We need the link that turns a position sensor with a motor's shaft, 20,000 a year. Both shaft ends are 16 mm across, face each other 4 mm apart, and have a greased slot 4 mm wide and 3.5 mm deep; the two slots stand square to each other. The axes may be offset by a tenth of a millimetre or so, and the distance may vary by a few tenths with tolerances and heat. Torque is the drag of two small bearings and, at the motor's hardest start or stop, about 0.05 N m to speed up or slow down the sensor's disc; any rotational play is a position error. It runs at 3000 rpm and about 110 °C, and the sensor must pull off and push on by hand.

Play is what matters: 0.01 mm over a 14 mm tongue would already let the sensor lag by 0.04° each way. A disc with a tongue on each face, square to each other, lets the axes be offset, because each tongue slides along its slot.

To remove play, the tongues are milled to 4.02 ±0.02 mm, never narrower than the slot's nominal 4 mm. That alone doesn't rule out play: a slot cut to 4.02 mm would leave the narrowest tongue 0.02 mm, or 0.08° each way. Both slots must be held to between 3.98 and 4.00 mm before this is made. A slit 1 mm wide and 3 mm deep splits each into two cheeks of 1.5 mm, which spring together instead of jamming. I estimate a sliding force of 40 N, to be tested. The widest tongue in the narrowest slot is squeezed by 0.06 mm instead of 0.02 mm and may take three times that, so that pair must be tested too. The 0.05 N m of a hard start puts only about 5 N on each end of a tongue, which the cheeks carry easily.

The disc is 3 mm thick in the 4 mm space, so it has 0.5 mm of end play on each side. The tongues are 3.2 mm high and can't bottom in the slots. Glass-filled PBT doesn't swell in damp air and runs well on greased steel. It is moulded; only the flanks need the cutter.

The part in OpenSCAD (millimetres):

```openscad
// Coupling.

$fn = 96;

LEAD_IN = 0.5;
TAIL_D = 16;
COUPLING_T = 3;
TONGUE_H = 3.2;
TONGUE_W = 4.02;
TONGUE_SLIT = 1;  // each tongue is two cheeks that spring in the slot and slide with about 40 N
TONGUE_SLIT_DEPTH = 3;
COUPLING_BORE = 6;
eps = 0.01;

// Stands on z = 0 and runs along y; its root sinks eps into the disc.
module tongue() {
    w = TONGUE_W / 2;
    rotate([90, 0, 0])
        linear_extrude(TAIL_D - 2, center = true)
            difference() {
                polygon([
                    [-w, -eps],
                    [w, -eps],
                    [w, TONGUE_H - LEAD_IN],
                    [w - LEAD_IN, TONGUE_H],
                    [-w + LEAD_IN, TONGUE_H],
                    [-w, TONGUE_H - LEAD_IN]
                ]);
                translate([-TONGUE_SLIT / 2, TONGUE_H - TONGUE_SLIT_DEPTH])
                    square([TONGUE_SLIT, TONGUE_SLIT_DEPTH + eps]);
            }
}

difference() {
    union() {
        cylinder(d = TAIL_D, h = COUPLING_T);
        rotate([180, 0, 90]) tongue();
        translate([0, 0, COUPLING_T]) tongue();
    }
    translate([0, 0, -TONGUE_H - eps])
        cylinder(d = COUPLING_BORE, h = COUPLING_T + 2 * TONGUE_H + 2 * eps);
}
```
